An AGV's drive unit swivels under a fixed top plate. This part lets an encoder read the swivel angle, and it carries the two end stops. Heights are from the plate's underside.

- Plate: a round pilot Ø299.75, 10 mm high, rises from the underside to an overhanging rim. Eight evenly spaced M6 threads and one 6 mm dowel lie on a 278 mm circle, the dowel at the rear, midway between two threads.
- Encoder pinion: module 2.5, 18 teeth, axis 200 mm from the swivel axis, teeth from 2 to 10 mm below. One turn of the swivel must give about eight of the pinion.
- A Ø228 ring turns inside this part; its grease nipple, from about 8 mm below, reaches 118.2 mm from the axis. A lug sweeps past from 17 mm below.
- Two stop blocks hang under it, centred 135 mm from the axis and 140.5° either side of the rear. Each needs two M6 threads, 13 mm either side of its centre on a line square to the radius at 125°, and a 6 mm dowel.
- Stop torque: 308 N m.
- Indoor dust; 300 a year.

At module 2.5, the 200 mm centre distance takes 160 teeth in all, so this gear has 142 and the ratio is 7.9. It is C45 plate, milled and then hobbed; the encoder loads the teeth very little, so they stay unhardened.

A Ø300 recess, 10 mm deep, fits over the plate's pilot and centres the teeth. Under it a 9 mm web takes all the fixings. It gives the block screws 8.2 mm of thread, and it puts the lower 7 mm of the teeth in mesh with the pinion. The Ø240 bore clears the turning ring by 6 mm all round, and the ring's grease nipple by 1.8 mm.

The plate screws are countersunk from below, so the lug keeps its full 8 mm of clearance. The dowel alone could take the stop torque: 308 / 0.139 = 2,200 N, or 78 MPa in shear. Thinning the teeth by 0.12 mm gives the mesh play, and 0.8 mm chamfers break the tips' ends.

The model, in CadQuery:

```python
"""Ring gear. z = 0 is its own underside, 9 below the plate's; +y is the rear."""

from math import acos, cos, pi, radians, sin, tan
import cadquery as cq

REAMED = 0.02
DOWEL_D = 6
CLEARANCE = {3: 3.4, 4: 4.5, 5: 5.5, 6: 6.6, 8: 9}
SUNK_HEAD = 2.24  # ISO 10642: head over thread
SWIVEL_RANGE = 125
RING_HOLES = 8
HALF_STEP = 180 / RING_HOLES
GEAR_REGISTER = 300
SWIVEL_MODULE, SWIVEL_TEETH, SWIVEL_PLAY, GEAR_FACE, TIP_CHAMFER = 2.5, 142, 0.12, 19, 0.8
GEAR_BORE, GEAR_WEB, GEAR_PCD = 240, 9, 278
TONGUE_W = 30
STOP_R = 130
BLOCK_L = 42
BLOCK_SCREW = 13
BLOCKS = [
    cq.Location((0, 0, 0), (0, 0, 1), way * SWIVEL_RANGE) * cq.Location((-way * (TONGUE_W + BLOCK_L) / 2, STOP_R, 0))
    for way in (1, -1)
]


def tip_d(module, teeth):
    return module * (teeth + 2)


def gear_points(module, teeth, play, addendum=1, dedendum=1.25, steps=2):
    """For each tooth, its two involute flanks (20 degrees) from the root to the tip and back."""
    pitch, angle = module * teeth / 2, radians(20)
    base, tip, root = pitch * cos(angle), pitch + addendum * module, pitch - dedendum * module
    radii = [root + (tip - root) * k / steps for k in range(steps + 1)]
    half = [(pi * module / 2 - play) / (2 * pitch) + tan(angle) - angle - tan(acos(base / r)) + acos(base / r) for r in radii]
    flank = list(zip(radii, half))
    return [
        [(r * cos(2 * pi * k / teeth + way * h), r * sin(2 * pi * k / teeth + way * h)) for r, h in flank[::-way]]
        for k in range(teeth)
        for way in (-1, 1)
    ]


def toothed(module, teeth, play):
    """Outline of a spur gear, with a tooth on +x."""
    flanks = [[cq.Vector(x, y, 0) for x, y in flank] for flank in gear_points(module, teeth, play)]
    edges = []
    for flank, following in zip(flanks, flanks[1:] + flanks[:1]):
        edges += [cq.Edge.makeThreePointArc(*flank), cq.Edge.makeLine(flank[-1], following[0])]
    return cq.Wire.assembleEdges(edges)


BLOCK_HOLES = [
    (block * cq.Location((way * BLOCK_SCREW, 0, 0))).toTuple()[0][:2] for block in BLOCKS for way in (-1, 1)
]
GEAR_DOWEL = [(0, GEAR_PCD / 2)]
BLOCK_DOWELS = [block.toTuple()[0][:2] for block in BLOCKS]
GEAR_TIP = tip_d(SWIVEL_MODULE, SWIVEL_TEETH)

# Half section; the two tip chamfers run on until they meet outside the teeth
chamfer_r = GEAR_TIP / 2 - TIP_CHAMFER
blank = (
    cq.Workplane("XZ")
    .polyline(
        [
            (GEAR_BORE / 2, 0),
            (chamfer_r, 0),
            (chamfer_r + GEAR_FACE / 2, GEAR_FACE / 2),
            (chamfer_r, GEAR_FACE),
            (GEAR_REGISTER / 2 + 0.5, GEAR_FACE),
            (GEAR_REGISTER / 2, GEAR_FACE - 0.5),
            (GEAR_REGISTER / 2, GEAR_WEB),
            (GEAR_BORE / 2, GEAR_WEB),
        ]
    )
    .close()
    .revolve(360, (0, 0, 0), (0, 1, 0))
)

gear = (
    cq.Workplane("XY")
    .add(toothed(SWIVEL_MODULE, SWIVEL_TEETH, SWIVEL_PLAY))
    .toPending()
    .extrude(GEAR_FACE)
    .intersect(blank)
)

underside = cq.Workplane(cq.Plane(origin=(0, 0, 0), xDir=(1, 0, 0), normal=(0, 0, -1)))
top = cq.Workplane("XY", origin=(0, 0, GEAR_FACE))

gear = (
    gear.copyWorkplane(underside)
    .polarArray(GEAR_PCD / 2, HALF_STEP, 360, RING_HOLES)
    .cskHole(CLEARANCE[6], 6 * SUNK_HEAD, 90)
)
gear = gear.copyWorkplane(top).pushPoints(BLOCK_HOLES).hole(6)
gear = gear.copyWorkplane(top).pushPoints(BLOCK_DOWELS).hole(DOWEL_D - REAMED)
gear = gear.copyWorkplane(top).pushPoints(GEAR_DOWEL).hole(DOWEL_D + REAMED)

result = gear
```
